- Insulates a live copper strap, at up to 1600 V peak, from the earthed clamp above it, and houses the chip's gate contact.
- Datum: stack axis, at the strap's top face.
- Below: the strap's round pad, 38 mm across; 7.2 mm hole through strap and disc, down to the gate at z -3.7. The strap's bend starts 20 mm from the axis.
- Above: thrust washer 40 x 9 x 3.8 mm and disc springs 40 mm across, to be centred; steel plate at z 10.95; a plastic well on the axis ends at z 8.2.
- Load: 11.7 kN, at up to 125 °C.
- Gate parts: contact with a 4 mm head; spring 3.7 mm across, from z 1.3 to 6.8, pushing down with 6 N; guide bush 4.9 x 2 mm, bonded in.
- A thin lead leaves towards +x. The part must not turn: posts 9 mm across stand at x = 19, y = ±21.
- 40,000 a year.

PPS-GF40 keeps its strength hot and moulds accurately. The mean load is only about 11,700 / 1,093 = 10.7 MPa on the strap's pad.

The part is a cup. Its 2.5 mm floor insulates, and its 40.4 mm bore centres washer and springs. The rim ends 0.5 mm under the steel plate, so it carries no load. An underside chamfer of 1.8 mm clears the strap's bend.

A 7 mm nose goes 3.4 mm down, through the strap and into the disc, and stops 0.3 mm above the gate. It centres the contact. A tower on the same axis holds the spring under a 1 mm roof and ends 0.4 mm below the well. The bore is 4.3 mm, widened at the mouth for the bush.

The lead leaves through a groove 1.4 mm high. Above it only 1.1 mm of floor remains under the steel washer. Two lugs between the posts keep the groove pointing the right way.

The model, in CadQuery:

```python
"""Lead carrier. An insulating cup that guides thrust washer and disc springs; its chamfer clears the strap's bend."""

import cadquery as cq

BASE_T = 9.5
DRAFT = 1
CORE_DRAFT = 0.5
PLAY = 0.2
WIDE_PLAY = 0.5
ROOT_R = 0.7
PAD_T = 2.7
CERAMIC_T = 1.5
CHIP_T = 2
CATHODE_T = 1
GATE_HOLE = 7.2
CARRIER_D, CARRIER_BORE, CARRIER_T, CARRIER_RELIEF = 43.2, 40.4, 2.5, 1.8
TOWER_H, NOSE_H, GATE_BORE, LEAD_GROOVE = 7.8, 3.4, 4.3, 1.4
LUG_W, LUG_T, LUG_R, LUG_ANGLE = 3, 1.5, 26.5, 35.5
CONTACT_L = 5
BUSH_D, BUSH_H, GLUE_GAP = 4.9, 2, 0.1
SPRING_FITTED = 5.5
THRUST_T = 3.8
DISC_T = 2.25
DISC_CONE = 0.15
LOWER_Z = BASE_T + CERAMIC_T
CHIP_Z = LOWER_Z + PAD_T
CATHODE_Z = CHIP_Z + CHIP_T
UPPER_Z = CATHODE_Z + CATHODE_T
CARRIER_Z = UPPER_Z + PAD_T
THRUST_Z = CARRIER_Z + CARRIER_T
DISCS_Z = THRUST_Z + THRUST_T
PLATE_Z = DISCS_Z + 2 * DISC_T + DISC_CONE
SPRING_Z = CATHODE_Z + CONTACT_L


def level(z):
    return cq.Workplane("XY", origin=(0, 0, z))


carrier = level(CARRIER_T).circle(CARRIER_D / 2).extrude(-CARRIER_T, taper=DRAFT)
carrier = carrier.faces("<Z").edges().chamfer(CARRIER_RELIEF)

lugs = (  # lugs key it between two posts
    level(CARRIER_T)
    .polarArray(CARRIER_D / 2, -LUG_ANGLE, 2 * LUG_ANGLE, 2)
    .slot2D(2 * LUG_R - CARRIER_D + LUG_W, LUG_W)
    .extrude(-LUG_T, taper=DRAFT)
)
carrier = carrier.union(lugs)

wall_h = PLATE_Z - THRUST_Z - WIDE_PLAY
wall = (
    level(CARRIER_T)
    .circle(CARRIER_D / 2)
    .extrude(wall_h, taper=CORE_DRAFT)
    .cut(level(CARRIER_T).circle(CARRIER_BORE / 2).extrude(wall_h, taper=-CORE_DRAFT))
)
carrier = carrier.union(wall)

for height in (TOWER_H, -NOSE_H):  # tower for the gate spring, and nose that centres it on the chip
    carrier = carrier.union(level(0).circle((GATE_HOLE - PLAY) / 2).extrude(height, taper=CORE_DRAFT))

carrier = carrier.edges(
    cq.selectors.BoxSelector(
        (-GATE_HOLE / 2, -GATE_HOLE / 2, CARRIER_T - PLAY),
        (GATE_HOLE / 2, GATE_HOLE / 2, CARRIER_T + PLAY),
        boundingbox=True,
    )
).fillet(ROOT_R)

for d, depth in ((GATE_BORE, NOSE_H + SPRING_Z + SPRING_FITTED - CARRIER_Z), (BUSH_D + GLUE_GAP, BUSH_H)):
    carrier = carrier.cut(level(-NOSE_H).circle(d / 2).extrude(depth, taper=CORE_DRAFT))

groove = (  # way out for the gate lead
    level(-NOSE_H)
    .center(CARRIER_D / 2, 0)
    .rect(CARRIER_D, LEAD_GROOVE + PLAY)
    .extrude(NOSE_H + LEAD_GROOVE, taper=DRAFT)
)
carrier = carrier.cut(groove)

result = carrier
```
